To keep a tall bench instrument from tipping backwards, two rear feet must stand behind its base, each 110 mm behind a slot in the underside of the rear profile. That slot takes M5 slot nuts and lies 22.5 mm in from the profile's rear edge, and the underside is only 15 mm above the bench. Each foot is an M8 levelling screw, 20 mm long, with a 4 mm thick lock nut on top, and carries up to 100 N when someone pushes the instrument back; the yearly need is four.

Height decides this part. Of the 15 mm under the profile, a 10 mm thick bar leaves 5 mm over the bench, which is also the room for levelling downward. Screw heads below would use it up, so the two M5 screws, 24 mm apart, are countersunk. The lock nut lies on top, behind the profile, where nothing limits it.

The bar is milled from 6061-T6, 40 mm wide and 138 mm long. The foot's M8 thread goes through the full 10 mm, 14 mm from the end.

A load of 100 N acts 87.5 mm behind the profile's edge: 8.75 N m on a section of 40 × 10² / 6 = 667 mm³, or 13 MPa. The foot gives by about 0.1 mm. The screws sit 22.5 mm inside that edge, so together they hold 100 × 87.5 / 22.5 = 390 N, little for two M5.

The model, in build123d:

```python
"""Outrigger. Lies under the rear profile, with its origin on the slot's middle in the underside, and carries a rear foot.
Modelled upside down: Z points down to the bench, and Y forward."""

from build123d import *

PITCH = {3: 0.5, 4: 0.7, 5: 0.8, 8: 1.25}
CLEARANCE = {3: 3.4, 4: 4.5, 5: 5.5, 8: 9}
SINK = 2.24  # ISO 10642 head, in diameters
POINT = 0.3  # a 118 degree drill's point, in diameters
POST = 40
FOOT_SCREWS = [(-12, 0), (12, 0)]
OUTRIGGER_W = 40
OUTRIGGER_T = 10
OUTRIGGER_END = 14
REAR_FOOT_Y = 130
WAYS = {"+X": (1, 0, 0), "-X": (-1, 0, 0), "+Y": (0, 1, 0), "-Y": (0, -1, 0), "+Z": (0, 0, 1), "-Z": (0, 0, -1)}
HOLE_TABLE = []  # every hole cut below: mouth, way out, kind and sizes


def spots(way, level, points=((0, 0),)):
    """Places on the face that looks toward way, at level along that axis; points are the two other coordinates."""
    k = "XYZ".index(way[1])
    return [Plane(origin=(*p[:k], level, *p[k:]), z_dir=WAYS[way]).location for p in points]


def spun(outline):
    """A solid of revolution about Z from (radius, z) corners."""
    return Solid.revolve(Face(Wire.make_polygon([(r, 0, z) for r, z in outline])), 360, Axis.Z)


def hole(places, outline, **row):
    """Cuts the (radius, depth) outline at each place."""
    with Locations(*places):
        add(spun([(0, 0), *((r, -z) for r, z in outline)]), mode=Mode.SUBTRACT)
    HOLE_TABLE.extend(dict(row, at=tuple(p.position), out=tuple(Plane(p).z_dir)) for p in places)


def countersunk(places, m, depth):
    d, head = CLEARANCE[m], SINK * m
    hole(places, [(head / 2, 0), (d / 2, (head - d) / 2), (d / 2, depth), (0, depth)], kind="drill", d=d, depth=depth, blind=False, cone=head)


def tapped(places, m, depth, blind=True, pitch=None):
    """A thread at its major diameter; under a blind one the tap drill runs on for two pitches."""
    pitch = pitch or PITCH[m]
    core, deep = round(m - pitch + 0.001, 1), depth + 2 * pitch * blind
    floor = [(core / 2, depth), (core / 2, deep), (0, deep + POINT * core)] if blind else [(0, depth)]
    hole(places, [(m / 2, 0), (m / 2, depth), *floor], kind="tap", d=m, core=core, pitch=pitch, depth=depth, deep=deep, blind=blind)


def block(x0, x1, y0, y1, z0, z1, mode=Mode.ADD):
    with Locations((min(x0, x1), min(y0, y1), min(z0, z1))):
        Box(abs(x1 - x0), abs(y1 - y0), abs(z1 - z0), align=Align.MIN, mode=mode)


OUTRIGGER_FOOT = [(0, POST / 2 - REAR_FOOT_Y)]

with BuildPart() as bar:
    block(-OUTRIGGER_W / 2, OUTRIGGER_W / 2, OUTRIGGER_FOOT[0][1] - OUTRIGGER_END, OUTRIGGER_END, 0, OUTRIGGER_T)
    countersunk(spots("+Z", OUTRIGGER_T, FOOT_SCREWS), 5, OUTRIGGER_T)
    tapped(spots("+Z", OUTRIGGER_T, OUTRIGGER_FOOT), 8, OUTRIGGER_T, blind=False)

result = bar.part
```
